This section of a small servo's case carries the motor, potentiometer, gear pins and lower shaft bush. Datum: centre of the servo's underside, z up, axes at y=0, millimetres.

- Covers, 31x16: below z=9.2 (inside 28x13, tongue 0.8 high, 0.9 inset) and above z=19.2 (opening 29x14). Screws, 1.4: x=±13.85, y=±6.35.
- Bush: x=-7.5, diameter 7.08, z=16.2–18.7.
- Potentiometer: same axis, 9x3, back z=12.2, flat y=-4; screw at (-2.5, 3.5).
- Pins, 1.5: x=1.1 from z=14.3; x=8 from z=20.8.
- Motor: x=7.55, diameter 12, 10 over flats, face z=17.6, nose 4x0.8, pinion 3.2 to z=20.05.
- First gear, x=1.1: wheel 10.9, z=19.05–19.85; hub 4, down to z=18.45.
- Second gear, x=8: hollow 6.1, z=20.3–22.9.
- Board, 12.6 wide: back z=3.4.

Centres hold to 0.05. Stall puts 83 N on the bush. Dry use; 100,000 yearly.

At 100,000 a year I mould the section in PA6-GF30. One half of the mould forms the bush seat and both pin holes, so closing it can't shift them against each other. The motor's hole is in the other half, which needs close guiding to hold 0.05 mm.

The pin holes are 0.015 mm tight, and the middle one is 4.1 mm deep. The far pin stands over the motor's pinion, so a hood rises from the deck to z = 22.85, inside the second gear's hollow, and holds the pin 2 mm deep. The hood is open toward the first wheel. That wheel reaches under the far pin's boss, so the well for its hub is 0.6 mm longer than round and the gear slides in sideways.

The motor's nose centres in a 4.02 mm hole. A flat wall keys the can, and crush ribs grip it by 0.05 mm on each side. The potentiometer's pocket has a matching flat. Two legs reach down to the board.

The part in CadQuery (millimetres):

```python
"""Middle case."""

import math
import cadquery as cq

CASE_L, CASE_W, CASE_R = 31, 16, 1.5
SEAM_LOW = 9.2
SEAM_HIGH = 19.2
DRAFT, SHUT_OFF = 0.6, 3
SEAM_BREAK = 0.1
SCREWS = (27.7, 12.7)
LID_WALL = 1.0
WALL = 1.5
INSIDE_R = 0.35
DECK_Z, DECK_T = 18.7, 1.1
LIP_H, LIP_T, LIP_PLAY, LEAD_IN = 0.8, 0.8, 0.05, 0.3
TONGUE_H, TONGUE_IN, TONGUE_PLAY = 0.8, 0.9, 0.05  # the bottom case's tongue, how far it stands in from the outside, and its play
SCREW_HOLE_D = 1.5
PILOT_D = 1.1
POST_R = 1.6
SEAT_D = 3.5  # bosses round the gear pins
HOOD_R, HOOD_FRONT_X, HOOD_ROOM_D = 2.8, 6.8, 3.7
WELL_D, WELL_DEPTH, SLIDE_IN = 4.4, 0.3, 0.6  # takes the first wheel's hub, and lets that wheel slide in under the far pin's boss
LEDGE_L = 1.1
LEDGE_T = 1.1
LEG_PLAY = 0.1  # between the legs that reach down to the board and the bottom case's walls


class Gear:
    def __init__(self, module, teeth, shift, face, addendum=1, seat_d=0, seat_l=0):
        self.module, self.teeth, self.shift, self.face = module, teeth, shift, face
        self.addendum, self.seat_d, self.seat_l = addendum, seat_d, seat_l


MOTOR_PINION, WHEEL_1 = Gear(0.3, 8, 0.45, 1.5, 0.85), Gear(0.3, 35, -0.45, 0.8, 1.05)
PINION_1 = Gear(0.3, 9, 0.45, 1.75, 0.85, 2.5, 1.35)
PINION_2, WHEEL_3 = Gear(0.3, 10, 0.45, 2.15, 0.9, 3, 1.45), Gear(0.3, 36, -0.45, 1.5, 1.05)
PINION_3, OUTPUT_WHEEL = Gear(0.4, 11, 0.4, 3.15, 0.95, 4, 1.5), Gear(0.4, 32, -0.4, 2.9)
END_PLAY = 0.05
FACE_GAP = 0.45  # between wheels that overlap; 0.25 is left when both have floated toward each other
MOUTH = 0.2
WHEEL_1_HUB_L = 0.6
PIN_D = 1.5
PIN_PRESS = 0.015
MID_PIN_Z = 14.3
FAR_PIN_Z = 20.8


def centres(pinion, wheel):
    return pinion.module * (pinion.teeth + wheel.teeth) / 2


OUT_X = -7.5
MID_X = OUT_X + centres(PINION_3, OUTPUT_WHEEL)
FAR_X = MID_X + centres(PINION_2, WHEEL_3)
MOTOR_X = MID_X + centres(MOTOR_PINION, WHEEL_1)
WELL_Z = DECK_Z - WELL_DEPTH
WHEEL_1_Z = WELL_Z + END_PLAY + WHEEL_1_HUB_L
WHEEL_2_Z = WHEEL_1_Z + WHEEL_1.face + FACE_GAP
PINION_3_Z = WHEEL_1_Z + WHEEL_1.face + PINION_1.face + END_PLAY
WHEEL_3_Z = PINION_3_Z + PINION_3.face
HAT_Z = WHEEL_3_Z - FACE_GAP  # top of the second wheel's crown, and of the output wheel
HOOD_Z, HOOD_ROOM_Z = HAT_Z - PINION_2.seat_l - END_PLAY, WHEEL_2_Z
BUSH_D = 7
BUSH_L = 2.5
LOWER_BUSH_Z = DECK_Z - BUSH_L
SHAFT_HOLE_D = 5.2
MOTOR_D = 12
MOTOR_FLATS = 10
MOTOR_L = 14.2
MOTOR_Z = DECK_Z - DECK_T
MOTOR_SEAT_L = 6
MOTOR_RIB_W, MOTOR_RIB_Y, MOTOR_GRIP, MOTOR_PLAY = 1, 2.3, 0.1, 0.2  # crush ribs in its pocket; the play takes the glue
CORNER_CORE, CORNER_CORE_R = (11, 5.1), 1.2  # thins the case's corners beside the pocket
MOTOR_NOSE_D, MOTOR_NOSE_L, MOTOR_NOSE_PLAY = 4, 0.8, 0.02  # its nose centres it in the deck
POT_D, POT_H, POT_FLAT, POT_PLAY = 9, 3, 4, 0.05
POT_SCREW_AT = (-2.5, 3.5)
POT_SCREW_L = 3
POT_NIP = 0.15
POT_Z = LOWER_BUSH_Z - LID_WALL - POT_H
BOARD_Z = MOTOR_Z - MOTOR_L  # its back, against the motor's nylon end cap


def level(z, at=(0, 0)):
    return cq.Workplane("XY", origin=(at[0], at[1], z))


def lean(height, angle=DRAFT):
    """How far a drafted wall leans over that height."""
    return abs(height) * math.tan(math.radians(angle))


def post(at, radius, root_z, end_z, angle=DRAFT):
    """A drafted round boss or core pin with that radius at its end, thicker toward its root."""
    height = end_z - root_z
    way = 1 if height > 0 else -1
    return cq.Solid.makeCone(
        radius + lean(height, angle), radius, abs(height), cq.Vector(at[0], at[1], root_z), cq.Vector(0, 0, way)
    )


def rod(at, d, z0, z1):
    return cq.Solid.makeCylinder(d / 2, z1 - z0, cq.Vector(at[0], at[1], z0))


def mouth(at, d, z, way, size=LEAD_IN):
    """The lead-in of a hole that opens at z and runs that way (1 up, -1 down)."""
    return post(at, d / 2, z, z + way * size, 45)


def bar(at, length, width, z0, z1, angle=DRAFT):
    """A drafted rectangular bar with that section at z0."""
    step = 2 * lean(z1 - z0, angle)
    return (
        level(z0, at)
        .rect(length, width)
        .workplane(offset=z1 - z0)
        .rect(length - step, width - step)
        .loft(ruled=True)
    )


def beyond(plane):
    """All the space on the side that the plane faces."""
    return cq.Workplane(plane).rect(2 * CASE_L, 2 * CASE_L).extrude(CASE_L)


SCREW_PLACES = [(sx * SCREWS[0] / 2, sy * SCREWS[1] / 2) for sx in (-1, 1) for sy in (-1, 1)]
HOOD_FRONT = cq.Plane(origin=(HOOD_FRONT_X, 0, DECK_Z), xDir=(0, 1, 0), normal=(1, 0, -lean(1)))


def pinion_room():
    """The room under the hood. Its side shuts on the other half of the mould, in the window toward the first wheel."""
    return post((MOTOR_X, 0), HOOD_ROOM_D / 2, MOTOR_Z, HOOD_ROOM_Z, SHUT_OFF)


def motor_outline(z, play=0):
    r, x = MOTOR_D / 2 + play, MOTOR_FLATS / 2 + play
    y = math.sqrt(r**2 - x**2)
    return (
        level(z, (MOTOR_X, 0))
        .moveTo(-x, -y)
        .threePointArc((0, -r), (x, -y))
        .lineTo(x, y)
        .threePointArc((0, r), (-x, y))
        .close()
    )


def pot_outline(z, play=0):
    r, y = POT_D / 2 + play, -POT_FLAT - play
    x = math.sqrt(r**2 - y**2)
    return level(z, (OUT_X, 0)).moveTo(x, y).threePointArc((0, r), (-x, y)).close()


height = SEAM_HIGH - SEAM_LOW
under_deck, pot_seat_z, rebate_z = DECK_Z - DECK_T, POT_Z + POT_H, SEAM_LOW + TONGUE_H + 2 * TONGUE_PLAY
flat_x = MOTOR_X - (MOTOR_FLATS + MOTOR_PLAY) / 2
inner_l, inner_w = CASE_L - 2 * WALL, CASE_W - 2 * WALL

case = (
    level(SEAM_LOW)
    .placeSketch(cq.Sketch().rect(CASE_L, CASE_W).vertices().fillet(CASE_R))
    .extrude(height, taper=DRAFT)
    .faces(">Z")
    .edges()
    .chamfer(SEAM_BREAK)
)

# Deck, with the lip that locates the top case
lip = (
    level(SEAM_HIGH)
    .rect(CASE_L - 2 * (LID_WALL + LIP_PLAY), CASE_W - 2 * (LID_WALL + LIP_PLAY))
    .extrude(LIP_H)
    .faces(">Z")
    .edges()
    .chamfer(LEAD_IN)
    .cut(level(SEAM_HIGH).pushPoints(SCREW_PLACES).circle(POST_R + 0.15).extrude(LIP_H))
)
recess_h = SEAM_HIGH + LIP_H - DECK_Z
recess = (
    level(DECK_Z)
    .rect(CASE_L - 2 * (LID_WALL + LIP_T), CASE_W - 2 * (LID_WALL + LIP_T))
    .extrude(recess_h)
    .cut(level(DECK_Z).pushPoints(SCREW_PLACES).circle(POST_R + LIP_T).extrude(recess_h))
)
case = case.union(lip).cut(recess)

# Hood over the motor pinion, with the far pin's boss; well for the first wheel's hub
hood = (
    cq.Workplane(obj=post((FAR_X, 0), HOOD_R, DECK_Z, HOOD_Z))
    .intersect(beyond(HOOD_FRONT))
    .union(cq.Workplane(obj=post((FAR_X, 0), SEAT_D / 2, HOOD_ROOM_Z, HOOD_Z)))
)
well = level(WELL_Z, (MID_X - SLIDE_IN / 2, 0)).slot2D(SLIDE_IN + WELL_D, WELL_D).extrude(WELL_DEPTH)
case = case.union(hood).cut(well)

# Room for the wiring, round the bosses for the lower bush and the middle pin, the potentiometer's keyed pocket and its screw boss
room_l = inner_l / 2 + flat_x - LID_WALL
room = (
    level(SEAM_LOW, ((room_l - inner_l) / 2, 0))
    .rect(room_l, inner_w)
    .extrude(under_deck - SEAM_LOW, taper=DRAFT)
    .faces(">Z")
    .edges()
    .fillet(INSIDE_R)
)
for at in SCREW_PLACES[:2]:
    room = room.cut(post(at, POST_R, under_deck, SEAM_LOW))
room = (
    room.cut(post((MID_X, 0), SEAT_D / 2, under_deck, MID_PIN_Z - LID_WALL))
    .cut(post((OUT_X, 0), POT_D / 2 + LID_WALL, under_deck, POT_Z + 1))
    .cut(post(POT_SCREW_AT, POST_R, under_deck, POT_Z + POT_NIP))
)
case = (
    case.cut(room)
    .cut(pot_outline(POT_Z, POT_PLAY).extrude(POT_H))
    .cut(rod(POT_SCREW_AT, PILOT_D, POT_Z, POT_Z + POT_SCREW_L + 0.5))
    .cut(rod((OUT_X, 0), BUSH_D, LOWER_BUSH_Z, DECK_Z))
    .cut(mouth((OUT_X, 0), BUSH_D, DECK_Z, -1))
    .cut(rod((OUT_X, 0), SHAFT_HOLE_D, pot_seat_z, LOWER_BUSH_Z))
)

# Motor pocket: a flat wall that keys the can and takes the glue, crush ribs with a sloping start, and the pilot for the nose
seat_z = MOTOR_Z - MOTOR_SEAT_L
flat_wall = cq.Plane(origin=(flat_x, 0, MOTOR_Z), xDir=(0, 1, 0), normal=(1, 0, -lean(1)))
pocket = cq.Workplane(obj=post((MOTOR_X, 0), (MOTOR_D + MOTOR_PLAY) / 2, SEAM_LOW, MOTOR_Z)).intersect(beyond(flat_wall))
for side in (-1, 1):
    core = post((CORNER_CORE[0], side * CORNER_CORE[1]), CORNER_CORE_R, SEAM_LOW, MOTOR_Z)
    pocket = pocket.union(cq.Workplane(obj=core))
pocket = pocket.cut(
    level(SEAM_LOW, (MOTOR_X, 0))
    .pushPoints([(0, -MOTOR_RIB_Y), (0, MOTOR_RIB_Y)])
    .rect(2 * MOTOR_D, MOTOR_RIB_W)
    .extrude(MOTOR_Z - SEAM_LOW)
).cut(level(SEAM_LOW, (MOTOR_X, 0)).rect(MOTOR_RIB_W, 2 * MOTOR_D).extrude(MOTOR_Z - SEAM_LOW))
rib_tips = motor_outline(seat_z, -MOTOR_GRIP / 2)
rib_starts = motor_outline(SEAM_LOW, MOTOR_PLAY / 2 + lean(MOTOR_SEAT_L))
slope = cq.Solid.makeLoft([rib_tips.val(), rib_starts.val()], True)
pilot_d = MOTOR_NOSE_D + MOTOR_NOSE_PLAY
case = (
    case.cut(pocket)
    .cut(rib_tips.extrude(MOTOR_SEAT_L))
    .cut(slope)
    .cut(rod((MOTOR_X, 0), pilot_d, MOTOR_Z, MOTOR_Z + MOTOR_NOSE_L + 0.1))
    .cut(mouth((MOTOR_X, 0), pilot_d, MOTOR_Z, 1, MOUTH))
    .cut(pinion_room())
)

# Rebate for the bottom case's tongue, pin holes and screw holes
tongue_in, corner = TONGUE_IN - TONGUE_PLAY, 2 * (POST_R + 0.3 - TONGUE_PLAY)
rebate = (
    level(SEAM_LOW)
    .rect(CASE_L - 2 * tongue_in, CASE_W - 2 * tongue_in)
    .extrude(rebate_z - SEAM_LOW)
    .cut(
        level(SEAM_LOW)
        .pushPoints(SCREW_PLACES)
        .rect(corner, corner)
        .extrude(rebate_z - SEAM_LOW)
        .edges("|Z")
        .fillet(0.9)
    )
)
case = case.cut(rebate)
for x, floor, face in ((MID_X, MID_PIN_Z, WELL_Z), (FAR_X, FAR_PIN_Z, HOOD_Z)):
    case = case.cut(rod((x, 0), PIN_D - PIN_PRESS, floor, face)).cut(mouth((x, 0), PIN_D - PIN_PRESS, face, -1))
for at in SCREW_PLACES:
    case = case.cut(post(at, SCREW_HOLE_D / 2, SEAM_LOW, SEAM_HIGH))

# A rib at each side wall, from which a leg reaches down to the board
for side in (-1, 1):
    rib = bar((OUT_X, side * inner_w / 2), LEDGE_T, 2 * LEDGE_L, rebate_z, under_deck, -DRAFT)
    leg_y = side * (inner_w - LEDGE_L - LEG_PLAY) / 2
    leg = bar((OUT_X, leg_y), LEDGE_T, LEDGE_L - LEG_PLAY, rebate_z, BOARD_Z)
    case = case.union(rib).union(leg)

result = case
```
